A battery toy has two small brushed motors, and one pinion design is to serve both. It sits on the motor shaft and drives the first wheel of each train.

Distances are from the motor's mounting face.
- Shafts: 2 mm plain steel. One is 10 mm long with a 1.7 mm high boss at its foot, the other 8 mm with a 1.2 mm boss.
- First wheel: 34 teeth, centre distance 11 mm, lying at 6.7 to 8.7 mm. A case wall stands at 9.3 mm.
- Second wheel: 50 teeth, centre distance 15 mm, lying at 4.5 to 6.5 mm.
- Both wheels: module 0.5, 20°, profile shift −0.25.
- Stall torque is up to 3.5 N mm, speed up to 4,800 rpm, in grease.
- It must stay on the shaft with no further fastener.
- 400,000 a year.

The centre distances settle the teeth: 2 × 11 / 0.5 = 44, less 34, leaves 10, and the 50-tooth wheel gives the same. A shift of +0.25 matches the wheels' −0.25 and thickens the small teeth at their roots.

I mould it in acetal, which runs quietly and comes out of the mould with finished teeth. At stall a tooth takes 3.5/2.5 = 1.4 N. On the wheel's 2 mm face that is about 6 MPa, so strength isn't the issue.

Holding on is. The bore is 1.95 mm, 0.05 under the shaft, which stretches the plastic by 2.6%. About 1 mm of wall is left under the tooth roots. A lead-in at one end starts the shaft straight.

The length of 4.5 mm is more than twice the wheel's face. It gives the press fit more grip, and it lets the pinion be pressed to a different height on each motor and still cover its wheel.

The part in FreeCAD (millimetres):

```python
"""Motor pinion. z = 0 is its end toward the motor, with the lead-in; it stands 4.5 mm from the mounting face on the 10 mm shaft, 3 mm on the 8 mm one."""

import math
import FreeCAD as App
import Part
from FreeCAD import Vector

GRIP = 0.05
MODULE = 0.5
PINION = 10
SHIFT = 0.25  # pinions plus, wheels minus
MOTOR_PINION_FACE = 4.5
MOTOR_SHAFT_D = 2


def polar(radius, degrees):
    return radius * math.cos(math.radians(degrees)), radius * math.sin(math.radians(degrees))


def turned(profile):
    """A profile of (radius, height) turned about the z axis."""
    points = [Vector(r, 0, h) for r, h in profile]
    return Part.Face(Part.makePolygon(points + points[:1])).revolve(Vector(0, 0, 0), Vector(0, 0, 1), 360)


PRESSURE = math.radians(20)


def half_tooth(radius, teeth, module, shift):
    """Half the angle that an involute tooth takes at a radius, backlash taken off."""
    involute = lambda angle: math.tan(angle) - angle
    return (math.pi / 2 + 2 * shift * math.tan(PRESSURE) - 0.1) / teeth + involute(PRESSURE) - involute(math.acos(min(module * teeth / 2 * math.cos(PRESSURE) / radius, 1)))


def spur(teeth, module, shift, z0, z1):
    """A spur gear with a tooth on +x."""
    pitch = module * teeth / 2
    root, tip = pitch + module * (shift - 1.25), pitch + module * (shift + 0.9)
    start = max(root, pitch * math.cos(PRESSURE))
    spot = lambda r, k, way: Vector(*polar(r, 360 * k / teeth + way * math.degrees(half_tooth(r, teeth, module, shift))), z0)
    edges = []
    for k in range(teeth):
        if start > root:
            edges.append(Part.makeLine(spot(root, k, -1), spot(start, k, -1)))
        edges.append(Part.Arc(spot(start, k, -1), spot(0.6 * start + 0.4 * tip, k, -1), spot(tip, k, -1)).toShape())
        edges.append(Part.makeLine(spot(tip, k, -1), spot(tip, k, 1)))
        edges.append(Part.Arc(spot(tip, k, 1), spot(0.6 * start + 0.4 * tip, k, 1), spot(start, k, 1)).toShape())
        if start > root:
            edges.append(Part.makeLine(spot(start, k, 1), spot(root, k, 1)))
        edges.append(Part.makeLine(spot(root, k, 1), spot(root, k + 1, -1)))
    return Part.Face(Part.Wire(edges)).extrude(Vector(0, 0, z1 - z0))


def bore(d, z0, z1, lead=0.25):
    """A hole along z with a lead-in at z0."""
    way = math.copysign(1, z1 - z0)
    return turned(((0, z0), (d / 2 + lead, z0), (d / 2, z0 + way * lead), (d / 2, z1), (0, z1)))


pinion = spur(PINION, MODULE, SHIFT, 0, MOTOR_PINION_FACE)
pinion = pinion.cut(bore(MOTOR_SHAFT_D - GRIP, 0, MOTOR_PINION_FACE))

result = pinion
Part.show(result)
```
